A hand-fed drill ends its stroke when an adjustable stop on the sliding carriage meets a fixed pin. Design the stop. Distances run from the rear face of the carriage arm.

- The arm is 6 mm thick, with an M5x0.5 hole right through. A thin nut, 2.5 mm thick, locks the stop from the front.
- The pin is hardened, 6 mm across, on the same axis, and its end is 17.5 mm behind the arm at rest.
- The feed must be adjustable from 10.7 to 13.7 mm, in steps of 0.05 mm or finer that can be seen and counted.
- An index mark on the arm's rear face runs from 5.5 to 7.5 mm beside the axis.
- An 8 mm bar slides past, its centre 10.4 mm above the axis.
- The fitter sets it by hand from behind, among aluminium chips.
- People lean on the tool: 890 N along the axis, again and again.
- Make 1,000 a year.

One turn of the M5x0.5 thread moves the stop 0.5 mm. Twenty notches round the head divide that into 0.025 mm, half the step allowed. They are 0.3 mm deep and also give the fingers a grip.

The 11 mm head ends where the index mark begins, and passes 0.9 mm below the sliding bar. It is 3.8 mm thick. With the head against the arm, the feed is therefore 17.5 − 3.8 = 13.7 mm, the deepest setting.

The thread end reaches 11 mm ahead of the relief. At a 12.7 mm feed it fills the arm and the nut and stands 2.5 mm proud, so the stop can still come out 2 mm with the nut fully engaged.

The 4.2 mm relief under the head is the weakest section: 890 N / 13.9 mm² = 64 MPa. Wear matters more, as the head strikes a hardened pin. So it is turned from alloy steel and hardened to 48 HRC.

The part in CadQuery (millimetres):

```python
"""Depth stop. z runs backward from the front end of the thread; at a 12.7 mm feed the arm's rear face is at z = 11."""

import cadquery as cq


def steps(*parts, start=0):
    """A turned outline (z, diameter) from steps (diameter, length) and cones (from, to, length)."""
    points = []
    for *sizes, length in parts:
        points += [(start, sizes[0]), (start := round(start + length, 3), sizes[-1])]
    return list(dict.fromkeys(points))


STOP_THREAD = 5
STOP_D = 11
TICKS = 20
TICK_W = 1
TICK_DEPTH = 0.3
DEPTH_STOP = steps((4.4, STOP_THREAD, 0.3), (STOP_THREAD, 10.7), (4.2, 1), (STOP_D, 3.8))


def half(outside):
    """The half section of a turned piece."""
    points = [(0, outside[0][0]), *[(d / 2, z) for z, d in outside], (0, outside[-1][0])]
    return cq.Workplane("XZ").polyline(points).close()


ticks = (
    cq.Workplane("XY")
    .polarArray(STOP_D / 2 + TICK_W / 2 - TICK_DEPTH, 0, 360, TICKS)
    .circle(TICK_W / 2)
    .extrude(DEPTH_STOP[-1][0])
)

stop = half(DEPTH_STOP).revolve(360, (0, 0, 0), (0, 1, 0)).cut(ticks)

result = stop
```
